This is one of two crossed handles of a jeweller's parallel pliers, 20,000 a year. Take the main pivot as datum, with X rearward along the handle's back. A jaw 6 mm thick turns on a screw at (-19.5, -2), and the work plane passes 6.4 mm from that screw. A guide pin for the other jaw crosses at (18.4, 4.2). Both need a fork 6.2 mm wide inside. Screw and pin enter from the same side, with 5.4 and 3.5 mm shanks, and leave through the far side at 4 and 2.5 mm. At the pivot the other handle, 8.6 mm wide, passes through and swings, held by a 5 mm rivet shank on each side. Wide open, the guided jaw's back slopes down rearward at 31° to X, through (19, 9.9). The hand applies 200 N at X = 65; the screw then carries 1,570 N and the pin 740 N. Hands are damp, a torch is near, and the tool must stay light and cheap.

Lightness and cost point to one piece of pressed sheet, 1.2 mm C45. The fork is hardened and tempered for the joint loads; the grip stays soft, so that it can be curled into a 10.6 mm tube. Nickel plating and bare metal suit damp hands and the torch.

The cheeks are 6.2 mm apart at screw and pin. Between two slanted steps they move out by 1.35 mm each, to 8.9 mm, which leaves 0.15 mm on each side of the crossing handle. The steps slope at 42° and have rounded bends, so the sheet can be pressed.

The ears have a 5.9 mm radius and so stay 0.5 mm behind the work plane. The channel's inside corners have a 1.8 mm radius and would come close to the open jaw's edges. The back's front edge therefore leans rearward by 23° between the cheeks, which cuts those corners away. Holes differ from cheek to cheek, to suit the stepped screw and pin. Raised rings, dashes and a lattice, 0.2 mm high, give grip.

The part in CadQuery (millimetres):

```python
"""Outer handle."""

import cadquery as cq
from math import cos, degrees, radians, sin, tan

SCREW_AT, PIN_AT = (-19.5, -2), (18.4, 4.2)
PLAY = 0.1
SHEET = 1.2
FORK = 6.2                           # width between the cheeks
CHEEK = FORK / 2 + SHEET             # outer face of a cheek
BACK, BACK_R, FOLD_R = 12.5, 3, 1.6
FOLD_X, NECK_X, SEAM_X, BOW_X = 19, 28, 35, 46   # where the back, the neck, the seam and the bow begin
GRIP_D, GRIP_R = 10.6, 5.1           # a round tube, drawn with four narrow flats
BOW_R, BOW_ANGLE = 51, 56
GRIP_Y = BACK - GRIP_D / 2
BOW_CENTRE = cq.Vector(BOW_X, GRIP_Y - BOW_R, 0)
SEAM_WIDTH = 2 * CHEEK + (GRIP_D - 2 * CHEEK) * (SEAM_X - NECK_X) / (BOW_X - NECK_X)
NECK = ((NECK_X, -3.5, 2 * CHEEK, BACK_R),       # x, belly, width, corner radius
        (SEAM_X, 0.6, SEAM_WIDTH, 4.1),
        (BOW_X, BACK - GRIP_D, GRIP_D, GRIP_R))
SEAM = 0.6                           # gap between the curled edges
END_X, END_Y = 87, -6.8              # the grip's blunted point and its slanted end
EAR_R, EAR_START = 5.9, 73
THROAT = [(-15, 2.8), (-11, 3.7), (2.5, 10), (FOLD_X, 11)]   # a cheek's two edges, as tangent arcs from the ear
BELLY = [(11, -5.2), (31, 1.2), (SEAM_X + 0.5, 0.5)]
STEP, STEP_SLOPE, STEP_R = SHEET + 0.15, 42, 1.8    # the outer cheeks step out over the inner ones
STEP_FRONT, STEP_REAR = (-13.1, 113), (16.2, 127)   # where the middle of each step crosses X, and its angle
FOLD_LEAN = STEP_FRONT[1] - 90       # the back's front edge is undercut between the cheeks, to clear the open jaw
PATTERN_X, PATTERN_PITCH, RINGS = 34.6, 6.1, 8
RING_ANGLE, LATTICE_ANGLE, LATTICE_SLANT = 48, 16, 40   # the same on the underside
RING_D, DASH, RIDGE, RELIEF = 1.8, 1.6, 0.3, 0.2
FLANK = 37                           # flat flanks leave the die
RIVET_HOLE = 5
PIN_D, PIN_TAIL_D = 3.5, 2.5         # case-hardened shank, soft tail
SCREW_D = 4
SHANK_HOLE = 5.5                     # in the jaw, and in the cheek under the screw's head

# Each hole's place, and its size in the upper and in the lower cheek. Shoulders enter through the lower one.
HOLES = [(SCREW_AT, SCREW_D + PLAY, SHANK_HOLE),
         (PIN_AT, PIN_TAIL_D, PIN_D + PLAY),
         ((0, 0), RIVET_HOLE, RIVET_HOLE)]


def section(x, belly, width, radius, wall):
    """A rounded section of the handle, from its back down to its belly."""
    profile = (
        cq.Sketch()
        .rect(BACK - belly - 2 * wall, width - 2 * wall)
        .vertices()
        .fillet(radius - wall)
    )
    return cq.Workplane("YZ", origin=(x, (BACK + belly) / 2, 0)).placeSketch(profile)


def handle_body(wall):
    """Channel, neck and bowed grip as one solid, this far under the handle's skin."""
    sections = [section(*row, wall) for row in NECK]
    neck = cq.Solid.makeLoft([face.outerWire() for s in sections for face in s.val()])
    grip = sections[-1].revolve(BOW_ANGLE, (-BOW_R, 0), (-BOW_R, -1))
    channel = section(NECK_X, -2 * BACK, 2 * CHEEK, BACK_R, wall).extrude(-2 * NECK_X)
    return cq.Workplane(obj=neck).union(grip).union(channel)


def side_outline():
    """The handle as seen along the fulcrum."""
    ear = cq.Edge.makeCircle(
        EAR_R, cq.Vector(*SCREW_AT), angle1=EAR_START, angle2=EAR_START + 180
    )
    edges = [ear]
    for at, way, points in (
        (ear.startPoint(), -ear.tangentAt(0), THROAT),
        (ear.endPoint(), ear.tangentAt(1), BELLY),
    ):
        for point in points:
            arc = cq.Edge.makeTangentArc(at, way, cq.Vector(*point))
            edges.append(arc)
            at, way = arc.endPoint(), arc.tangentAt(1)
    corners = [THROAT[-1], (FOLD_X, 2 * BACK), (END_X, 2 * BACK), (END_X, END_Y), (BELLY[-1][0] + 5, END_Y), BELLY[-1]]
    edges += cq.Wire.makePolygon([cq.Vector(*corner) for corner in corners]).Edges()
    return (
        cq.Sketch()
        .face(cq.Wire.assembleEdges(edges))
        .vertices(cq.selectors.NearestToPointSelector((*THROAT[-1], 0)))
        .fillet(FOLD_R)
    )


def step_band(wall):
    """The part of the outer cheeks between their two slanted steps, this far under the skin."""
    low, run = CHEEK - wall, STEP / tan(radians(STEP_SLOPE))
    top = -run / 2 - wall * tan(radians(STEP_SLOPE / 2))
    half = [(-BOW_R, low + STEP), (top, low + STEP), (top + run, low), (top + run + SHEET, low)]
    profile = cq.Sketch().polygon([*half, *((x, -y) for x, y in reversed(half)), half[0]])
    for x, radius in ((top, STEP_R + SHEET - wall), (top + run, STEP_R + wall)):
        corners = cq.selectors.BoxSelector((x - 0.1, -BOW_R, -1), (x + 0.1, BOW_R, 1))
        profile = profile.reset().vertices(corners).fillet(radius)
    front, rear = [
        cq.Workplane("YZ", origin=(-2 * BACK, 0, 0))
        .placeSketch(profile)
        .extrude(4 * BACK)
        .rotate((0, 0, 0), (0, 0, 1), angle)
        .translate((x, 0, 0))
        for x, angle in (STEP_FRONT, (STEP_REAR[0], STEP_REAR[1] + 180))
    ]
    return front.intersect(rear)


def on_grip(skin, pitches, angle):
    """The place on the grip's skin so many pitches behind the first ring, and this far round from the crown."""
    along = PATTERN_X + pitches * PATTERN_PITCH
    start = cq.Vector(min(along, BOW_X - 0.01), GRIP_Y, 0)
    ray = cq.Edge.makeLine(start, start + cq.Vector(0, cos(radians(angle)), sin(radians(angle))) * GRIP_D)
    hit = max(ray.intersect(skin.val()).Vertices(), key=lambda vertex: vertex.Center().y)
    face = min(skin.faces().vals(), key=lambda f: f.distance(hit))
    point = hit.Center()
    normal = face.normalAt(point).normalized()
    bow = degrees(max(along - BOW_X, 0) / (BOW_R + GRIP_D / 2 * cos(radians(RING_ANGLE))))
    place = cq.Plane(point - BOW_CENTRE, cq.Vector(1, 0, 0) - normal * normal.x, normal)
    return (
        cq.Location(BOW_CENTRE)
        * cq.Location(cq.Vector(0, 0, 0), cq.Vector(0, 0, 1), -bow)
        * cq.Location(place)
    )


def grip_pattern(skin):
    """Raised rings and dashes along both sides of the back, and a lattice between them."""
    depth, run = 5 * RELIEF, 5 * RELIEF / tan(radians(FLANK))
    outer, inner = (RING_D + RIDGE) / 2, (RING_D - RIDGE) / 2
    ring = (
        cq.Workplane("XZ")
        .polyline([
            (0, RELIEF - depth),
            (outer + run, RELIEF - depth),
            (outer, RELIEF),
            (inner, RELIEF),
            (0, RELIEF - inner * tan(radians(FLANK))),
        ])
        .close()
        .revolve(360, (0, 0), (0, 1))
        .val()
    )
    dash = (
        cq.Workplane("XY", origin=(0, 0, RELIEF - depth))
        .rect(DASH + 2 * run, RIDGE + 2 * run)
        .extrude(depth, taper=90 - FLANK)
        .val()
    )
    marks = []
    for side in (1, -1):
        marks += [ring.moved(on_grip(skin, i, side * RING_ANGLE)) for i in range(RINGS)]
        marks += [dash.moved(on_grip(skin, i + 0.5, side * RING_ANGLE)) for i in range(0, RINGS, 2)]
        for i in range(2 * RINGS - 1):
            slant = cq.Location(cq.Vector(0, 0, 0), cq.Vector(0, 0, 1), -side * (-1) ** i * LATTICE_SLANT)
            marks.append(dash.moved(on_grip(skin, i / 2 + 0.25, side * LATTICE_ANGLE) * slant))
    return cq.Workplane().newObject(marks)


skin = handle_body(0)
outline = cq.Workplane("XY", origin=(0, 0, -GRIP_D)).placeSketch(side_outline()).extrude(2 * GRIP_D)
fold = (
    cq.Workplane()
    .box(BOW_R, 4 * BACK, FORK)
    .edges("|Y")
    .fillet(FOLD_R / 2)
    .translate((-BOW_R / 2, 0, 0))
    .rotate((0, 0, 0), (0, 0, 1), FOLD_LEAN)
    .translate((FOLD_X, BACK, 0))
)
seam = cq.Workplane("XY", origin=(BOW_X, GRIP_Y - BOW_R, -SEAM / 2)).circle(BOW_R).extrude(SEAM)

sheet = (
    skin
    .union(step_band(0))
    .intersect(outline)
    .union(grip_pattern(skin))
    .cut(handle_body(SHEET))
    .cut(step_band(SHEET))
    .cut(fold)
    .cut(seam)
)
for at, upper, lower in HOLES:
    sheet = sheet.cut(cq.Workplane().center(*at).circle(upper / 2).extrude(GRIP_D))
    sheet = sheet.cut(cq.Workplane().center(*at).circle(lower / 2).extrude(-GRIP_D))

result = sheet
```
